Each arm of a survey drone is pulled home by one hand-turned piece that stays on the arm. Please design it; 800 a year.

Distances are from the arms' root, outward along the arm:

- Fuselage socket, in bare 7075: M29 × 1.5 outside thread, 49 to 56 mm. Inboard of it, a 2 mm O-ring sits on a 26 mm floor, 46.35 to 49 mm, behind a 28 mm rib.
- Arm: a 27.2 mm flange, in bare 7075 too, whose outer face is at 62.5 mm when home. Beyond that, a 25 mm tube along which your piece slides back.
- Fuselage skin: keep outboard of 43 mm.

The joint's wedges push the arm out with 182 N under full torsion, and your piece must hold them shut at a hand torque of 3 N m. It must seal against rain, be braked by the O-ring, and survive thousands of turns with gritty fingers.

3 N m on an M29 thread gives about 3/(0.2 × 0.029) = 517 N, nearly three times the wedges' push. One threaded ring is therefore enough, with no lever or tool, provided that fingers can put 3 N m on it.

It is a pure turned part in 7075, chosen for its thread, which is run on and off every working day. The alloy alone doesn't give that thread its life: the socket's is bare 7075 too, and two bare threads would gall, the sooner with grit. So the collar is hard anodised all over, 25 µm thick, and its thread is cut 0.05 mm over size on the pitch diameter to leave room for it. A dry PTFE film goes on the thread and the lip's face only, as elsewhere it would make the O-ring's brake and the fingers slip; it is renewed as it wears. The socket's designer is asked for the same 25 µm on the socket's thread alone, cut 0.05 mm under size: left bare, it would wear against the hard collar.

A 3 mm lip with a 25.4 mm bore slides on the tube with 0.2 mm of clearance all round and bears on the flange over 74 mm², at 7 MPa. That metal face is the only seal on the outboard side. It turns under this load and, bare 7075 on bare 7075, would gall as the threads would. The lip's face has the collar's hard anodising and the PTFE; the arm's designer is asked for the same 25 µm on the flange's outer face alone.

Inboard of the thread the bore is 29.3 mm. Over the 26 mm floor that leaves 1.65 mm for the 2 mm O-ring, a 17% squeeze that seals and brakes. The mouth flares to 30.3 mm to lead the ring in.

Outside it is 32 mm across and 22 mm long for the fingers. Left plain, that would be too smooth: a firm pinch of 100 N, at a skin friction of 0.5, gives 2 × 0.5 × 100 × 0.016 = 1.6 N m, about half of the 3 N m, and only 1.5 times the wedges' push. So it has a straight knurl from 46 mm to the outboard edge, of 1 mm pitch and 0.4 mm deep, cut in from that edge and not rolled, as the wall is thin. For 3 N m at the same pinch, the knurl must raise the grip from 0.5 to 3/(2 × 100 × 0.016) = 0.94. Its 45° flanks hold up to (1 + 0.5)/(1 − 0.5) = 3 times what presses on them, so 18% of the pinch must reach them; that is still to be tried on a first piece with a torque gauge, with wet and gritty fingers. The wall of 1.35 mm carries only 4 MPa, and the 0.95 mm left under the knurl 6 MPa. The 0.2 in the first sum is for dry metal, and the PTFE can only raise the pull: at half that friction it is 1034 N, with 14 MPa on the lip and 11 MPa under the knurl, which is still little. It comes free after about five turns.

CAD program (FreeCAD, mm):

```python
"""Arm collar."""

import FreeCAD as App
import Part
from FreeCAD import Vector

COLLAR_D, COLLAR_FROM, COLLAR_TO, COLLAR_BORE = 32, 43.5, 65.5, 25.4
THREAD_D = 29  # M29 x 1.5, cut 0.05 mm over size on the pitch diameter, for 0.025 mm of hard anodising
THREAD_FROM = 49
FLANGE_TO = 62.5
KNURL_FROM, KNURL_DEEP, KNURL_COUNT = 46, 0.4, 100  # straight, at 1 mm pitch, and cut in from the outboard edge


def turned(*profile):
    """A solid of revolution about z, from (diameter, z) points."""
    points = [Vector(d / 2, 0, z) for d, z in profile]
    face = Part.Face(Part.makePolygon(points + points[:1]))
    return face.revolve(Vector(0, 0, 0), Vector(0, 0, 1), 360)


def collar_profile():
    free, relief = THREAD_D + 0.3, FLANGE_TO - 3.15
    return [(COLLAR_D - 0.6, COLLAR_FROM), (COLLAR_D, COLLAR_FROM + 0.3), (COLLAR_D, COLLAR_TO - 1), (COLLAR_D - 2, COLLAR_TO), (COLLAR_BORE, COLLAR_TO), (COLLAR_BORE, FLANGE_TO), (free, FLANGE_TO), (free, relief),
            (THREAD_D, relief), (THREAD_D, THREAD_FROM), (free, THREAD_FROM), (free, COLLAR_FROM + 1.2), (free + 1, COLLAR_FROM)]


collar = turned(*collar_profile())

side = KNURL_DEEP * 2 ** 0.5
groove = Part.makeBox(side, side, COLLAR_TO - KNURL_FROM, Vector(-side / 2, -side / 2, KNURL_FROM))
groove.rotate(Vector(0, 0, 0), Vector(0, 0, 1), 45)
groove.translate(Vector(COLLAR_D / 2, 0, 0))
grooves = [groove.rotated(Vector(0, 0, 0), Vector(0, 0, 1), i * 360 / KNURL_COUNT) for i in range(KNURL_COUNT)]

result = collar.cut(grooves).removeSplitter()
Part.show(result)
```
